People unplug servos by pulling on the wires. Give them something better to hold, and protect the place where our lead's jacket ends.

Measured back from the plug's rear face: the round jacket, 4.0 mm across, arrives from behind and has to stop somewhere short of the plug. From there three 1.2 mm cores continue and must enter the plug side by side at a pitch of 2.54. The plug's rear collar is 8.7 wide and 2.7 thick. The boot comes on the lead before the plug is fitted, and must not slide along it. It will be handled with cold or oily fingers. Plan for 20,000 a year.

Round at one end and flat at the other, with the cores spreading between, the boot is easiest to mould in TPE over the finished wires. The material closes round each of them and locks the boot in place.

It is 18 long. The jacket runs 8.0 into it; then the cores fan out over 7.0 from touching each other to the plug's pitch, and run straight for the last 3.0. That way they enter the plug without a side load.

The outside follows this change. The body grows from 5.9 to 8.0 wide, within the plug's collar, while two curved flats bring it from 5.5 down to 3.1 thick. The flats give finger and thumb a hold, and 0.9 of TPE still lies above and below the cores at the plug. Two beads, 5.9 across, ring the boot's rear end, where the jacket enters. The boot is thicker than the plug, so closely stacked plugs must fan apart.

CAD program (CadQuery, mm):

```python
"""Plug boot. Along X, ending at the plug at x = 0: a round body with two curved flats, and two beads."""

import cadquery as cq

LEAD_D = 4.0
CORE_D = 1.2
BOOT_L, BEAD_D, BEAD_PITCH, GROOVE_D = 18.0, 5.9, 1.6, 5.2
BOOT_SECTIONS = [(-14.8, 5.9, 5.5), (-10.0, 7.4, 5.5), (-5.0, 8.0, 4.5), (0.0, 8.0, 3.1)]  # place, width, thickness
JACKET_IN_BOOT, FAN_END = 8.0, -3.0  # from the jacket's end the cores fan out to the plug's pitch
PLUG_W = 7.9
PLUG_PITCH = 2.54


def lead_in_boot(beyond=0.0):
    """The end of the jacket and the three cores side by side, running so far out of the boot.
    The cores are simplified to one flat slot; in the mould, TPE also fills the gaps between them."""
    jacket_end = JACKET_IN_BOOT - BOOT_L
    core_slot, plug_slot = (2 * pitch + CORE_D + 0.2 for pitch in (CORE_D, PLUG_PITCH))
    jacket = (
        cq.Workplane("YZ")
        .workplane(offset=-BOOT_L - beyond)
        .circle(LEAD_D / 2)
        .extrude(JACKET_IN_BOOT + beyond)
    )
    fan = (
        cq.Workplane("YZ")
        .workplane(offset=jacket_end)
        .slot2D(core_slot, CORE_D + 0.1)
        .workplane(offset=FAN_END - jacket_end)
        .slot2D(plug_slot, CORE_D + 0.1)
        .loft(ruled=True)
    )
    cores = (
        cq.Workplane("YZ")
        .workplane(offset=FAN_END)
        .slot2D(plug_slot, CORE_D + 0.1)
        .extrude(beyond - FAN_END)
    )
    return jacket.union(fan).union(cores)


start = BOOT_SECTIONS[0][0]
side = [(x, width / 2) for x, width, _ in BOOT_SECTIONS]
upper = [(x, thickness / 2) for x, _, thickness in BOOT_SECTIONS]

flats = (
    cq.Workplane("XZ")
    .moveTo(start, 0)
    .lineTo(*upper[0])
    .spline(upper[1:], includeCurrent=True)
    .lineTo(0, 0)
    .mirrorX()
    .extrude(PLUG_W, both=True)
)
groove = (
    cq.Workplane("YZ")
    .workplane(offset=-BOOT_L)
    .circle(GROOVE_D / 2)
    .extrude(2 * BEAD_PITCH)
)
beads = (
    cq.Workplane("XY")
    .pushPoints([(-BOOT_L + (k + 0.4) * BEAD_PITCH, BEAD_D / 2 - 0.55) for k in (0, 1)])
    .circle(0.55)
    .revolve(360, (0, 0, 0), (1, 0, 0))
)
boot = (
    cq.Workplane("XY")
    .moveTo(start, 0)
    .lineTo(*side[0])
    .spline(side[1:], includeCurrent=True)
    .lineTo(0, 0)
    .close()
    .revolve(360, (0, 0, 0), (1, 0, 0))
    .intersect(flats)
    .union(groove)
    .union(beads)
    .cut(lead_in_boot())
)

result = boot
```
